The chassis is the front of a dosing unit's housing: it carries three pumps and a board, and hangs everything on a panel by two 3.5 mm wood screws beyond the cover's top end. From the cover's lower corner on the panel (x across, y up, z out), the cover's rim is at z = 70, its inside x 3 to 135, y 3 to 238 (from y 15 left of x 61, after a 55° step), sides leaning in 2°, top end open over x 14 to 124. It has screw seats at z 56, at (23, 207), (23, 34) and (115, 24), and an M3 insert at z 7.5, at (126.5, 230.5). The pumps sit on a wall facing +x at x = 79, in 33 mm holes at y = 70, 138.5 and 207, z = 42.3, 27.3 and 42.3, with two ST2.9 screws 18 apart in y, 17.6 forwards of each centre, and a latch block 21 wide that lies 17.7 to 27.7 forwards of it. Their heads reach 36.5 from the wall, slide out 17.2 and lift off forwards. The board's holes, 28 x 102, centre on (28, 138.5) at z = 56. A 5 mm hose crosses the front. Expect 100 N away from the panel at y = 284; 20,000 a year.

One ABS moulding does all of this, parted at the deck's face. The deck is 2.5 mm thick and closed over the board, with a skirt to stiffen its edge. A slide moving out along +x forms the pump bay, with the cut-outs in its back wall. The bay is open to the front, so heads can slide and lift out.

Board and cover share one kind of boss: 6 mm across, 11.5 mm long, with a 2.4 mm pilot.

The hanging tab is 92 mm wide, 4 mm thick and ends at y = 290, with two 4 x 24 mm slots. Four ribs stiffen its root. The worst section, where the ribs stand 3 mm high, sees 100 × 31 × 4.8 / 785 = 19 MPa, about half of what ABS bears.

Hooks and clips for the hose are formed by slides from both ends, so the deck under them needs no holes.

The model, in FreeCAD:

```python
"""Chassis."""

import FreeCAD as App
import Part
from FreeCAD import Vector
from math import radians, sin, tan

WIDTH, LENGTH, HEIGHT = 138, 241, 70
STEP_X, STEP_Y, STEP_ANGLE, STEP_R = 59.5, 12, 55, 10  # the S in the near end
COVER_WALL, WALL, PLAY = 3, 2.5, 0.2
SIDE_DRAFT, DRAFT, SHUT_OFF = 2, 0.6, 3  # SHUT_OFF: where the mould's steel closes on steel
LEAN = tan(radians(DRAFT))
EDGE = COVER_WALL + PLAY  # from the cover's outside to the chassis
CEILING = HEIGHT - WALL
SKIRT = 3  # stiffens the deck's edge
RETURN = 14  # the cover wraps this far round the tab's end
APRON_X = RETURN + 2 * PLAY
BAY_X, BAY_NEAR, BAY_FAR, BAY_FLOOR, BAY_WALL = 79, 43.5, 234.5, 10, 3
GUSSET_X, GUSSET_Y = 27, 8.5
BAND_X, BAND_DEPTH = 54, 0.2  # shallow band that carries the hose clips; it widens and falls toward both ends
RIM_W, RIM_H = 2.4, 0.8
TAB_W, TAB_END, TAB_T, TAB_R, TAB_ROOT_R = 92, 290, 4, 22, 1.5
TAB_RIB, TAB_RIB_T, TAB_RIB_PITCH = 18, 2, 26  # four ribs brace the tab against the apron
SLOT_PITCH, SLOT_W, SLOT_L, SLOT_END = 40, 4, 24, 284  # for 3.5 mm wood screws
HOOK_OUT, HOOK_IN, HOOK_H, HOOK_T, HOOK_L, HOOK_YS = -4, 7.8, 7.7, 2.4, 28, (29.3, 223.7)  # guides over the cover's rim: a 5 mm hose threads through
HOOK_LANE = (-7, 9)  # the mould's slide round each hook
CLIP_T, CLIP_L, CLIP_YS = 2.5, 15.5, (66.5, 214)
CLIP_LINE = [(76.3, HEIGHT - 1), (76.3, HEIGHT + 6.05), (68.7, HEIGHT + 6.05), (66.2, HEIGHT + 4.6), (63.6, HEIGHT + 6.2)]
MARK_D, MARKS = 9, [(14, 223), (23.5, 215), (32, 199), (11, 185), (11, 94.5), (63.5, 89.5), (14.5, 29)]
RING_D, RING_W, RINGS = 11, 1.2, [(70.5, 185), (70.5, 116), (124.5, 18)]
WELLS = [(23, 207), (23, 34), (115, 24)]
BAY_SCREW = (126.5, 230.5)
BOSS_D, BOSS_H, PILOT, CLEAR = 6, 11.5, 2.4, 3.2  # for ST2.9 x 13 screws
BOSS_Z = CEILING - BOSS_H
PUMP_PITCH, PUMP_Y, PUMP_Z, STAGGER = 68.5, 138.5, 50, 15  # the middle pump sits lower, under a fitting that branches the hose
PUMPS = [(PUMP_Y + PUMP_PITCH, PUMP_Z), (PUMP_Y, PUMP_Z - STAGGER), (PUMP_Y - PUMP_PITCH, PUMP_Z)]
LUG_W, LUG_OUT, LUG_X, LUG_Y = 7, 5.5, 14.5, 13.9  # lugs on the bay wall, beside the latch block
OFFSET = 7.7  # from the centre of a pump's hole forwards to its spindle, which PUMPS gives
OPENING, MOUNT_PITCH, MOUNT_RISE = 33, 18, 17.6  # panel cut-out of a 32 mm pump
MOUNTS = [(side * MOUNT_PITCH / 2, MOUNT_RISE - OFFSET) for side in (-1, 1)]
BOARD_X = 28
BOARD_HOLES = (28, 102)
BOARD_POSTS = [(BOARD_X + 13, PUMP_Y + y) for y in (-5, 25)]  # behind the terminals


def rounded(points, radii, closed=True):
    """Draws a polyline with a radius at each point; 0 keeps the corner sharp."""
    edges = []
    first = pen = None
    for i, (p, r) in enumerate(zip(points, radii)):
        back = (points[i - 1] - p).normalize()
        ahead = (points[(i + 1) % len(points)] - p).normalize()
        half = back.getAngle(ahead) / 2
        begin, end = p + back * (r / tan(half)), p + ahead * (r / tan(half))
        if i:
            edges.append(Part.LineSegment(pen, begin).toShape())
        else:
            first = begin
        if r:
            middle = p + (back + ahead).normalize() * (r / sin(half) - r)
            edges.append(Part.Arc(begin, middle, end).toShape())
        pen = end
    if closed:
        edges.append(Part.LineSegment(pen, first).toShape())
    return Part.Wire(edges)


def outline(points):
    return Part.makePolygon([*points, points[0]])


def slab(points, way):
    return Part.Face(outline(points)).extrude(way)


def loft(*wires):
    return Part.makeLoft(list(wires), True, True)


def prism(x0, x1, y0, y1, z0, z1, taper=DRAFT):
    """A block that narrows from z0 toward z1."""
    sections = []
    for z, i in [(z0, 0), (z1, abs(z1 - z0) * tan(radians(taper)))]:
        sections.append(outline([Vector(x0 + i, y0 + i, z), Vector(x1 - i, y0 + i, z),
                                 Vector(x1 - i, y1 - i, z), Vector(x0 + i, y1 - i, z)]))
    return loft(*sections)


def stud(y, z, width, height, length):
    """A block on the bay's wall, centred on y and z, that narrows toward +x."""
    sections = []
    for x, i in [(BAY_X, 0), (BAY_X + length, length * tan(radians(1)))]:
        dy, dz = width / 2 - i, height / 2 - i
        sections.append(outline([Vector(x, y - dy, z - dz), Vector(x, y + dy, z - dz),
                                 Vector(x, y + dy, z + dz), Vector(x, y - dy, z + dz)]))
    return loft(*sections)


def post(d, x, y, z0, z1):
    """A round post or core pin that narrows from z0 toward z1."""
    h = abs(z1 - z0)
    return Part.makeCone(d / 2, d / 2 - h * LEAN, h, Vector(x, y, z0), Vector(0, 0, 1 if z1 > z0 else -1))


def plan(inset, z):
    """The housing's outline at height z, inset from the cover's outside."""
    side, far = inset + (HEIGHT - z) * tan(radians(SIDE_DRAFT)), LENGTH - inset - (HEIGHT - z) * LEAN
    knee = STEP_X + side * tan(radians(STEP_ANGLE / 2))
    corners = [(side, STEP_Y + side), (knee, STEP_Y + side), (knee + STEP_Y / tan(radians(STEP_ANGLE)), side),
               (WIDTH - side, side), (WIDTH - side, far), (side, far)]
    r = max(4 - inset, 1)
    return rounded([Vector(x, y, z) for x, y in corners], [r, STEP_R + side, STEP_R - side, r, r, r])


def tub(inset, z0, z1=HEIGHT):
    return loft(plan(inset, z0), plan(inset, z1))


def end_wedge(inset):
    """The width of the cover's open end."""
    lean = HEIGHT * tan(radians(SHUT_OFF))
    section = [(inset, HEIGHT), (inset + lean, 0), (WIDTH - inset - lean, 0), (WIDTH - inset, HEIGHT)]
    return slab([Vector(x, 0, z) for x, z in section], Vector(0, 2 * LENGTH, 0))


def bay_section(x):
    """The pump bay's outline at x; it widens toward +x."""
    inset, r = (WIDTH - x) * LEAN, 0.6 + (x - BAY_X) * LEAN
    near, far, floor, top = BAY_NEAR + inset, BAY_FAR - inset, BAY_FLOOR + inset, CEILING - inset
    corners = [(near, floor), (far, floor), (far, top), (near, top)]
    return rounded([Vector(x, y, z) for y, z in corners], [r, r, 0, 0])


def bay():
    """The pump bay, open toward +x, with the pumps' cut-outs, lugs and wall ribs."""
    lugs = [stud(y + side * LUG_X, z + LUG_Y, LUG_W, WALL, LUG_OUT) for y, z in PUMPS for side in (-1, 1)]
    ribs = [stud(PUMP_Y + side * PUMP_PITCH / 2, HEIGHT / 2, 2, HEIGHT, WALL) for side in (-1, 1)]
    openings = [
        Part.makeCylinder(OPENING / 2, BAY_WALL, Vector(BAY_X - BAY_WALL, y, z - OFFSET), Vector(1, 0, 0))
        for y, z in PUMPS
    ]
    mounts = [
        Part.makeCylinder(CLEAR / 2, BAY_WALL, Vector(BAY_X - BAY_WALL, y + dy, z + dz), Vector(1, 0, 0))
        for y, z in PUMPS for dy, dz in MOUNTS
    ]
    return loft(bay_section(BAY_X), bay_section(WIDTH)).cut(lugs + ribs).fuse(openings + mounts)


def outward(y, length):
    """The inner end of the hook or clip at y, and the way from there to the housing's nearer end."""
    way = 1 if y > LENGTH / 2 else -1
    return y - way * length / 2, way


def lane(x0, x1, floor, y, length, reach=110, rise=12):
    """The room of the slide that moulds the hook or clip at y and leaves the deck under it closed."""
    start, way = outward(y, length)
    end, shut = start + way * reach, tan(radians(SHUT_OFF))
    side = [(start + way * (floor - HEIGHT) * shut, floor), (end, floor - reach * LEAN),
            (end, HEIGHT + rise + reach * shut), (start + way * rise * shut, HEIGHT + rise)]
    top = [(x0, start - way), (x1, start - way), (x1 + reach * LEAN, end), (x0 - reach * tan(radians(SIDE_DRAFT)), end)]
    room = slab([Vector(-WIDTH, y, z) for y, z in side], Vector(2 * WIDTH, 0, 0))
    return room.common(slab([Vector(x, y, 0) for x, y in top], Vector(0, 0, 2 * HEIGHT)))


def lanes():
    return [*[lane(*HOOK_LANE, HEIGHT, y, HOOK_L) for y in HOOK_YS], *[lane(BAND_X, BAY_X, HEIGHT - BAND_DEPTH, y, CLIP_L) for y in CLIP_YS]]


def band():
    near, far = CLIP_YS
    return Part.makeBox(BAY_X - BAND_X, far - near, BAND_DEPTH + 1, Vector(BAND_X, near, HEIGHT - BAND_DEPTH))


def hook(y, inset):
    """The hook's section at y, made thinner by inset all round."""
    top, outer, inner = HEIGHT + HOOK_H, HOOK_OUT + HOOK_T, HOOK_IN - HOOK_T
    corners = [(HOOK_OUT + inset, HEIGHT + inset), (HOOK_OUT + inset, top - inset),
               (HOOK_IN - inset, top - inset), (HOOK_IN - inset, HEIGHT - 1 + inset),
               (inner + inset, HEIGHT - 1 + inset), (inner + inset, top - HOOK_T + inset),
               (outer - inset, top - HOOK_T + inset), (outer - inset, HEIGHT + inset)]
    radii = [0, 3 - inset, 3 - inset, 0, 0, 1 + inset, 1 + inset, 0]
    return rounded([Vector(x, y, z) for x, z in corners], radii)


def clip(y, inset):
    """The clip's section at y, made thinner by inset all round."""
    line = rounded([Vector(x, y, z) for x, z in CLIP_LINE], [0, 2.5, 2, 2, 0], closed=False)
    return line.makeOffset2D(CLIP_T / 2 - inset).Wires[0]


def guide(section, y, length):
    """A hook or clip, drafted toward its slide, with a leaning inner end."""
    start, way = outward(y, length)
    body = loft(section(start, 0), section(start + way * length, length * LEAN))
    return body.common(lane(-WIDTH / 2, WIDTH / 2 + BAY_X, CEILING, y, length))


def board_holes():
    dx, dy = BOARD_HOLES
    return [(BOARD_X + i * dx / 2, PUMP_Y + j * dy / 2) for i in (-1, 1) for j in (-1, 1)]


def tab_section(z):
    """The tab's outline at height z."""
    inset = (TAB_T - z) * tan(radians(1))
    x0, x1 = (WIDTH - TAB_W) / 2 + inset, (WIDTH + TAB_W) / 2 - inset
    y0, y1 = far - 1 + inset, TAB_END - inset
    r = TAB_R - inset
    return rounded([Vector(x0, y0, z), Vector(x1, y0, z), Vector(x1, y1, z), Vector(x0, y1, z)], [0, 0, r, r])


def slot_section(x, z):
    """The outline at height z of the screw slot at x."""
    r = SLOT_W / 2 - z * tan(radians(1))
    y0, y1 = SLOT_END - SLOT_L + SLOT_W / 2, SLOT_END - SLOT_W / 2
    a, b, c, d = Vector(x + r, y0, z), Vector(x + r, y1, z), Vector(x - r, y1, z), Vector(x - r, y0, z)
    return Part.Wire([
        Part.LineSegment(a, b).toShape(),
        Part.Arc(b, Vector(x, y1 + r, z), c).toShape(),
        Part.LineSegment(c, d).toShape(),
        Part.Arc(d, Vector(x, y0 - r, z), a).toShape(),
    ])


far, right = LENGTH - EDGE, WIDTH - EDGE

# deck and skirt
chassis = tub(EDGE, CEILING - SKIRT).cut(Part.Face(plan(EDGE + 2.2, CEILING)).extrude(Vector(0, 0, -SKIRT)))

# far wall and the block that holds the bay
block = (
    prism(0, WIDTH, BAY_FAR + 0.3, LENGTH, HEIGHT, BAY_FLOOR - WALL)
    .fuse(prism(BAY_X - BAY_WALL, WIDTH, BAY_NEAR - WALL, LENGTH, HEIGHT, BAY_FLOOR - WALL))
    .common(tub(EDGE, 0))
)
chassis = chassis.fuse(block)

# apron that closes the cover's open end
section = [(BAY_FAR + 0.3, HEIGHT), (BAY_FAR + 0.3 + HEIGHT * LEAN, 0), (far + 0.6, 0), (far + 0.7, TAB_T), (far, HEIGHT)]
apron = slab([Vector(-WIDTH, y, z) for y, z in section], Vector(2 * WIDTH, 0, 0)).common(end_wedge(APRON_X))
chassis = chassis.fuse(apron).fuse(loft(tab_section(0), tab_section(TAB_T)))

# the tab's rounded root
root = Part.makeBox(
    TAB_W - 2, 2 * TAB_ROOT_R, 2 * TAB_ROOT_R,
    Vector((WIDTH - TAB_W) / 2 + 1, far + 0.6 - TAB_ROOT_R, TAB_T - TAB_ROOT_R),
).cut(
    Part.makeCylinder(
        TAB_ROOT_R, TAB_W,
        Vector((WIDTH - TAB_W) / 2, far + 0.6 + TAB_ROOT_R, TAB_T + TAB_ROOT_R - 0.02), Vector(1, 0, 0),
    )
)
chassis = chassis.fuse(root)

# the tab's ribs
brace = slab(
    [Vector(0, far - 2, 0), Vector(0, far + TAB_RIB + TAB_T, 0), Vector(0, far - 2, TAB_RIB + TAB_T + 2)],
    Vector(WIDTH, 0, 0),
)
for i in range(4):
    x = WIDTH / 2 + (i - 1.5) * TAB_RIB_PITCH
    rib = prism(x - TAB_RIB_T / 2, x + TAB_RIB_T / 2, far - 1, far + TAB_RIB + 1, TAB_T - 0.5, TAB_T + TAB_RIB + 1.5, 1)
    chassis = chassis.fuse(rib.common(brace))

for side in (-1, 1):
    x = (WIDTH + side * SLOT_PITCH) / 2
    chassis = chassis.cut(loft(slot_section(x, 0), slot_section(x, TAB_T)))
chassis = chassis.cut(bay())

# the bay's mouth, between two gussets
corners = [(BAY_X, BAY_NEAR + GUSSET_Y), (BAY_X + GUSSET_X, BAY_NEAR + 0.6), (WIDTH, BAY_NEAR), (WIDTH, BAY_FAR),
           (BAY_X + GUSSET_X, BAY_FAR - 0.6), (BAY_X, BAY_FAR - GUSSET_Y)]
mouth = slab([Vector(x, y, CEILING - 1) for x, y in corners], Vector(0, 0, WALL + 1))
chassis = chassis.cut(mouth)

# low rims
for x, y, width, length in [
    (right - RIM_W / 2 - 0.1, (EDGE + BAY_NEAR) / 2, RIM_W, BAY_NEAR - EDGE - 1),
    (right - GUSSET_X / 2 - 0.5, BAY_NEAR - 0.5 - RIM_W / 2, GUSSET_X, RIM_W),
    (right - GUSSET_X / 2 - 0.5, far - 0.3 - RIM_W / 2, GUSSET_X, RIM_W),
    (RETURN + 1, far - 0.3 - RIM_W / 2, RETURN - 4, RIM_W),
]:
    chassis = chassis.fuse(Part.makeBox(width, length, RIM_H, Vector(x - width / 2, y - length / 2, HEIGHT)))

for room in [band(), *lanes()]:
    chassis = chassis.cut(room)

# ejector marks, moulded as shallow recesses
depth = BAND_DEPTH + 0.3
for x, y in MARKS:
    chassis = chassis.cut(Part.makeCylinder(MARK_D / 2, depth, Vector(x, y, HEIGHT - depth)))
for x, y in RINGS:
    ring = Part.makeCylinder(RING_D / 2, depth, Vector(x, y, HEIGHT - depth))
    core = Part.makeCylinder(RING_D / 2 - RING_W, depth, Vector(x, y, HEIGHT - depth))
    chassis = chassis.cut(ring.cut(core))

for y in HOOK_YS:
    chassis = chassis.fuse(guide(hook, y, HOOK_L))
for y in CLIP_YS:
    chassis = chassis.fuse(guide(clip, y, CLIP_L))

for x, y in [*WELLS, *board_holes()]:
    chassis = chassis.fuse(post(BOSS_D, x, y, CEILING, BOSS_Z))
    chassis = chassis.cut(post(PILOT, x, y, BOSS_Z, CEILING + 0.6))
for x, y in BOARD_POSTS:
    chassis = chassis.fuse(post(3, x, y, CEILING, BOSS_Z))
chassis = chassis.cut(Part.makeCylinder(CLEAR / 2 + 0.1, 6, Vector(*BAY_SCREW, BAY_FLOOR - 3)))

result = chassis.removeSplitter()
Part.show(result)
```
